This is the fixed part of a small brushless motor: it carries the stator and both bearings, and bolts to a quadcopter's arm. Heights are from the mounting face.

- Arm: four M3 screws on a 16 mm circle come from below and enter 3 mm.
- Bearings, 4 x 9 x 4 mm: the shaft's collar rests on the upper one at 13.5; a washer pushes up on the lower one at 2.8. That washer is 7.6 mm across and turns, with an 8 mm one below it.
- Stator: bore 11 mm, from 6.5 to 13.5, to be bonded. Its coils start 7.5 mm from the axis and hang down to 4.8.
- Rotor: a ring of 28 mm bore turns with its lower edge at 5.
- Three 2.2 mm leads, 6.8 mm wide together, leave on one side and must not touch the rotor.

Thrust is 11.6 N upward, torque 0.14 N m. The rotor's air gap is only 0.18 mm, so the bearings must line up. We build 6,000 a year.

The air gap decides the process: the bearing seats and the stator's seat must be concentric, so the base is turned, with both bearing seats bored in one chucking. The foot's outline is milled afterwards.

The seats are 8.992 mm for a light press. Between them the bore narrows to 7.8 mm and forms two shoulders. Thrust pushes the lower bearing up against one, and a landing pushes the upper bearing down on the other. The lower seat runs out through the mounting face, which leaves room for the turning washers.

The tube is 10.96 mm outside, 0.02 mm a side for the bond. That leaves only 1 mm of wall around the bearing, and the M3 threads are just 3 mm deep, so the stronger 7075-T6 is worth having.

Below the stator a 13 mm hub carries it and clears the coils by 1 mm. The foot is a cross of four lugs. Two prongs 7.4 mm apart guide the leads and end at 4.6 mm, 0.4 mm under the rotor.

The part in build123d (millimetres):

```python
"""Motor base."""

from math import cos, radians, sin, tan
from build123d import *

MOTOR_PCD = 16                              # 16 mm motor foot, 4 x M3
FOOT_T, LUG_D, FOOT_HUB_D = 3, 6.2, 13
GUIDE_FROM, GUIDE_TO, GUIDE_GAP, GUIDE_W, GUIDE_H = 11.5, 13.8, 7.4, 1.6, 4.6
STATOR_L = 7
STATOR_Z = 6.5
STATOR_BORE = 11
STATOR_TOP = STATOR_Z + STATOR_L
BEARING_D = 9
BEARING_W = 4
BEARING_Z = (2.8, STATOR_TOP - BEARING_W)
BASE_BORE = 7.8
BEARING_SEAT = BEARING_D - 0.008
GLUE = 0.02
CHAMFER = 0.3
LOW = (Align.CENTER, Align.CENTER, Align.MIN)


def shape(corners):
    """A sketch through corners (x, y) or (x, y, radius)."""
    if sum(a[0] * b[1] - b[0] * a[1] for a, b in zip(corners, corners[1:] + corners[:1])) < 0:
        corners = corners[::-1]
    points, bends = [Vector(c[:2]) for c in corners], []
    for k, (p, corner) in enumerate(zip(points, corners)):
        back, on = (points[k - 1] - p).normalized(), (points[(k + 1) % len(points)] - p).normalized()
        r, half = sum(corner[2:]), radians(back.get_angle(on)) / 2
        bends.append((p + back * r / tan(half), p + (back + on).normalized() * (r / sin(half) - r), p + on * r / tan(half)) if r else (p,))
    edges = []
    for bend, following in zip(bends, bends[1:] + bends[:1]):
        edges += [Edge.make_three_point_arc(*bend)] if len(bend) == 3 else []
        edges += [Edge.make_line(bend[-1], following[0])] if (following[0] - bend[-1]).length > 1e-6 else []
    return Sketch([Face(Wire(edges))])


def turned(profile):
    """A solid of revolution about z through (radius, z) corners."""
    with BuildPart() as part:
        with BuildSketch(Plane.XZ):
            add(shape(profile))
        revolve(axis=Axis.Z)
    return part.part


MOTOR_HOLES = [(MOTOR_PCD / 2 * cos(radians(a)), MOTOR_PCD / 2 * sin(radians(a))) for a in (45, 135, 225, 315)]


def foot_outline():
    """Four lugs and the two prongs that guide the leads toward -x."""
    with BuildSketch() as foot:
        Circle(FOOT_HUB_D / 2 + 0.5)
        for angle in (45, 135):
            SlotCenterToCenter(MOTOR_PCD, LUG_D, rotation=angle)
        with Locations(*[(-GUIDE_TO, side * (GUIDE_GAP + GUIDE_W) / 2) for side in (1, -1)]):
            Rectangle(GUIDE_TO - MOTOR_PCD / 2, GUIDE_W, align=(Align.MIN, Align.CENTER))
        offset(amount=1.3)
        offset(amount=-1.3)
    return foot.sketch


seat, c = BEARING_SEAT / 2, CHAMFER
tube, lower, upper = STATOR_BORE / 2 - GLUE, BEARING_Z[0] + BEARING_W, BEARING_Z[1]
with BuildPart() as base:
    extrude(foot_outline(), amount=FOOT_T)
    with Locations(*[(-(GUIDE_FROM + GUIDE_TO) / 2, side * (GUIDE_GAP + GUIDE_W) / 2, 0) for side in (1, -1)]):
        Box(GUIDE_TO - GUIDE_FROM, GUIDE_W, GUIDE_H, align=LOW)
    add(turned([(0, 0), (FOOT_HUB_D / 2, 0), (FOOT_HUB_D / 2, STATOR_Z), (tube, STATOR_Z), (tube, STATOR_TOP - c), (tube - c, STATOR_TOP), (0, STATOR_TOP)]))
    add(turned([(0, 0), (seat + c, 0), (seat, c), (seat, lower), (BASE_BORE / 2, lower), (BASE_BORE / 2, upper), (seat, upper),
                (seat, STATOR_TOP - c), (seat + c, STATOR_TOP), (0, STATOR_TOP)]), mode=Mode.SUBTRACT)
    with Locations(*MOTOR_HOLES):
        Cylinder(1.5, FOOT_T, align=LOW, mode=Mode.SUBTRACT)

result = base.part
```
